- Job: carry bending from the central well of a low box base out to its side wall, under a mast that tries to tip.
- Datum: base centre at floor level; r outward, z up.
- Inner end meets a round well, 457 outside diameter.
- Outer end meets the side wall's inner face at r = 925.
- Upper edge meets the deck's underside at z = 305.
- A round belly plate of 1,300 diameter is welded on below, its upper face at z = 45.
- Load: with the mast leaning this way, the two feet on this side push up 52 kN together, at r = 883. Other ribs help, but assume that this one may carry it all.
- Indoors, painted with the base.
- Quantity: 40 a year.

The neighbours leave a strip 696.5 mm long and 260 mm high, so thickness is the main choice. At the well the moment is 52 kN x 0.655 m = 34.1 kN m. A 20 mm plate has a section modulus of 20 x 260² / 6 = 225,000 mm³, so it sees 151 MPa even with no help from deck, belly plate or other ribs. S235 takes that.

The rib is a laser-cut rectangle with square ends. Over 20 mm the well's curve falls away only 0.2 mm, which the weld fills, so the inner end needs no shaping.

A 120 mm hole sits at mid-height, 716 mm from the base centre. That is outside the belly plate's rim, and far enough out that the moment has dropped to about 9 kN m; the stress there is near 43 MPa. The lower edge and the hole's rims are broken by 0.5 mm.

The part in CadQuery (millimetres):

```python
"""Cross rib. x runs outward from the well's face (r = 228.5), y up from the belly plate (45 above the floor), and z through the thickness."""

import cadquery as cq

BASE_W = 1900
BASE_H = 330
FRAME_T = 25
INNER_W = BASE_W - 2 * FRAME_T
DECK_Z = BASE_H - FRAME_T
WELL_D = 457
WELL_Z = 45
RIB_T, RIB_HOLE = 20, 120
RIB_H = DECK_Z - WELL_Z
EDGE_BREAK = 0.5  # at 45 degrees, on cut edges that lie open to the hand

reach = INNER_W / 2

length = reach - WELL_D / 2

result = (
    cq.Workplane("XY")
    .box(length, RIB_H, RIB_T, centered=False)
    .faces(">Z")
    .workplane(origin=(0, 0, 0))
    .pushPoints([(length * 0.7, RIB_H / 2)])
    .hole(RIB_HOLE)
    .edges("(|X and <Y) or %CIRCLE")
    .chamfer(EDGE_BREAK)
)
```
